An output shaft in a toy robot must push a slider to and fro to swing the arms. This piece sits on the shaft's top end and does that.

- Datum: the top face of the gear case's lid, on the shaft's axis; up is positive.
- Shaft: 3 mm steel, knurled, with a flat 1.0 mm from the axis; its end is at +0.9 mm.
- Lid: 1.6 mm thick with a 6.2 mm hole, the shaft's upper bearing.
- Spring: 4.6 mm across, pushes up with 10 N at −5.8 mm.
- Slider: a plate from +2.3 to +4.3 mm with a cross slot 3.8 mm wide. It needs 3.2 mm of stroke each way and resists with up to 14 N.
- Timing: the throw stands 27° anticlockwise of the shaft's flat, seen from above.
- For assembly it must be held in one position by a 2 mm pin, standing in a lid hole 5.3 mm from the axis and, in that position, 63° clockwise of the shaft's flat, seen from above.
- Yearly need: 100,000.

Acetal, moulded in one piece, gives a journal, a spring seat and a sliding pin without any further bearing.

From the bottom up: a 6 mm hub runs in the lid's hole and ends at −5.8 mm, where the spring bears on it. A disc 10.6 mm across lies 0.3 mm above the lid. On it stands a 3.6 mm pin, 3.2 mm off the axis, which gives the stroke directly and has 0.2 mm of play in the slot. At 14 N the short pin bends at only a few MPa.

The bore is blind, so pressing stops on the shaft's end and the height needs no gauge. Its flat is moulded 27° behind the pin, which builds the timing into the part. The press fit on the knurl also holds against the spring's 10 N.

A 2.2 mm notch in the disc's rim, a quarter turn behind the pin, takes the setting pin.

The part in CadQuery (millimetres):

```python
"""Eccentric. The datum, the top face of the lid, lies at z = 59.6."""

import math

import cadquery as cq

THIN = 1.6
TIMING_D = 2.2
OUTPUT_T = 3
CASE_TOP = 58
LID_TOP = CASE_TOP + THIN
SHAFT_D = 3
SHAFT_Z = 23.5
SHAFT_L = 37
JOURNAL_D = 6
SHAFT_FLAT = 1
OUTPUT_Z = 41.2
CLUTCH_SPRING_L = 9.6
THROW, CRANK_PIN_D, CRANK_D, PHASE = 3.2, 3.6, 10.6, 27  # the pin leads the shaft's flat by PHASE degrees
SLIDER_Z = 61.9
SLIDER_T = 2

KNURL_BORE = SHAFT_D - 0.06
ECCENTRIC_Z = LID_TOP + 0.3


def shaft_bore(z0, z1):
    """A bore that is pressed on the output shaft, its flat on +x."""
    r = KNURL_BORE / 2
    y = math.sqrt(r**2 - SHAFT_FLAT**2)
    return (
        cq.Workplane("XY", origin=(0, 0, z0))
        .moveTo(SHAFT_FLAT, y)
        .threePointArc((-r, 0), (SHAFT_FLAT, -y))
        .close()
        .extrude(z1 - z0)
    )


seat = OUTPUT_Z + OUTPUT_T + CLUTCH_SPRING_L
eccentric = (
    cq.Workplane("XY", origin=(0, 0, seat))
    .circle(JOURNAL_D / 2)
    .extrude(ECCENTRIC_Z - seat)
    .edges("<Z")
    .chamfer(0.3)
    .faces(">Z")
    .workplane(origin=(0, 0, 0))
    .circle(CRANK_D / 2)
    .extrude(SLIDER_Z - 0.2 - ECCENTRIC_Z)
    .faces(">Z")
    .workplane(origin=(0, 0, 0))
    .moveTo(THROW, 0)
    .circle(CRANK_PIN_D / 2)
    .extrude(SLIDER_T + 0.2)
    .edges(">Z")
    .chamfer(0.3)
)

# it stops on the shaft's end
bore = shaft_bore(seat, SHAFT_Z + SHAFT_L).rotate((0, 0, 0), (0, 0, 1), -PHASE)

# notch for a setting pin
notch = (
    cq.Workplane("XY", origin=(0, -CRANK_D / 2, ECCENTRIC_Z))
    .circle(TIMING_D / 2)
    .extrude(SLIDER_Z - ECCENTRIC_Z)
)

result = eccentric.cut(bore).cut(notch)
```
